In a micro servo's gear train this gear takes the drive from the motor's brass pinion (7 teeth, module 0.2, 25° pressure angle, 5.3 mm away) and passes it to a wheel of 38 teeth, module 0.25, 25°, on the opposite side at 6 mm. It spins free on a fixed 1 mm steel pin at up to 3,500 rpm, both ways. Heights count from its underside, which runs on a 2.4 mm pad: the motor pinion reaches to 1.15 mm, the driven wheel lies from 0.95 to 1.95 mm, and the next gear on the pin starts at 2.15 mm. The cover leaves 9.8 mm of width. At stall the driven wheel takes about 5 N; a little grease is allowed, and 100,000 gears are needed a year.

Speed and fine teeth decide the material here, not strength. At stall I estimate 35 MPa at the tooth roots, and acetal yields at 65; it slides well on steel and fills a 0.2 module tooth without fibres in the way.

The wheel has 46 teeth and is 9.46 mm over the tips, which nearly uses up the width and gives 6.6 to 1. Its face is 0.75 mm, so it ends 0.2 mm below the driven wheel. The pinion has 11 teeth and runs up to 2.12 mm, leaving 0.03 mm to the next gear. The bore is 1.04 mm, for 0.04 mm of running play.

It is injection moulded with teeth and bore in the same mould half, so they stay concentric. Three pin gates feed the wheel evenly; their marks lie 0.3 mm deep, outside the pad.

The model, in CadQuery:

```python
"""First gear."""

from math import acos, cos, degrees, hypot, pi, radians, sin, sqrt, tan
import cadquery as cq

LEAD_IN = 0.2
STAGES = [(0.2, 25, 0.12, (7, 0.45, 1.06, 1.9), (46, -0.45, 8.62, 9.46)),
          (0.25, 25, 0.1, (11, 0.3, 2.38, 3.38), (38, -0.78, 8.52, 9.5)),
          (0.35, 20, 0.06, (8, 0.5, 2.33, 3.78), (26, -0.35, 8.08, 9.49)),
          (0.4, 25, 0.06, (8, 0.25, 2.5, 4.15), (22, -0.25, 7.7, 9.34))]
PINIONS, WHEELS = [stage[3] for stage in STAGES], [stage[4] for stage in STAGES]
ROOT_ROUND = 0.3  # in modules
WHEEL_Z = [(13.75, 14.5), (14.7, 15.7), (15.9, 18), (18.2, 21.8)]
THRUST_PLAY = 0.03
RUNNING = 0.04
GATE_R, GATE_SINK_D, GATE_SINK = 3.2, 0.9, 0.3  # three gate marks lie sunk in each wheel's underside
PIN_D = 1


def polar(r, angle):
    return r * cos(radians(angle)), r * sin(radians(angle))


def involute_gear(module, pressure_angle, backlash, teeth, shift, root_d, tip_d, first_tooth):
    """Spur teeth with round roots, each thinned by half the backlash, with the first one at the given angle."""
    alpha = radians(pressure_angle)
    base, root, tip = module * teeth / 2 * cos(alpha), root_d / 2, tip_d / 2
    foot = max(base, root + ROOT_ROUND * module)

    def half(r):
        roll = acos(min(base / r, 1))
        return degrees((pi / 2 + 2 * shift * tan(alpha) - backlash / 2) / teeth + tan(alpha) - alpha - tan(roll) + roll)

    start, end = (sqrt(r * r - base * base) for r in (foot, tip))
    flank, step = [hypot(base, start + (end - start) * part) for part in (0, 0.35, 0.6, 0.8, 1)], 360 / teeth
    gear = cq.Workplane("XY").moveTo(*polar(foot, first_tooth - half(foot)))
    for a in (first_tooth + k * step for k in range(teeth)):
        gear = (gear.spline([polar(r, a - half(r)) for r in flank[1:]], includeCurrent=True)
                .threePointArc(polar(tip, a), polar(tip, a + half(tip)))
                .spline([polar(r, a + half(r)) for r in flank[-2::-1]], includeCurrent=True)
                .threePointArc(polar(root, a + step / 2), polar(foot, a + step - half(foot))))
    return gear.close()


def pinion_teeth(stage, toward):
    """A tooth points toward the wheel."""
    return involute_gear(*STAGES[stage][:3], *PINIONS[stage], toward)


def wheel_teeth(stage, toward):
    """A gap points toward the pinion."""
    return involute_gear(*STAGES[stage][:3], *WHEELS[stage], toward + 180 / WHEELS[stage][0])


GATES = [polar(GATE_R, 60 + 120 * k) for k in range(3)]
stage = 0
toward = (0, 180)
teeth_top = WHEEL_Z[2][0] - THRUST_PLAY
shaft = PIN_D

low, high = WHEEL_Z[stage]
gear = (wheel_teeth(stage, toward[0]).extrude(high - low)
        .union(pinion_teeth(stage + 1, toward[1]).extrude(teeth_top - low))
        .faces("<Z").workplane(origin=(0, 0, 0))
        .cskHole(shaft + RUNNING, shaft + RUNNING + LEAD_IN, 90)
        .cut(cq.Workplane("XY").pushPoints(GATES).circle(GATE_SINK_D / 2).extrude(GATE_SINK)))

result = gear
```
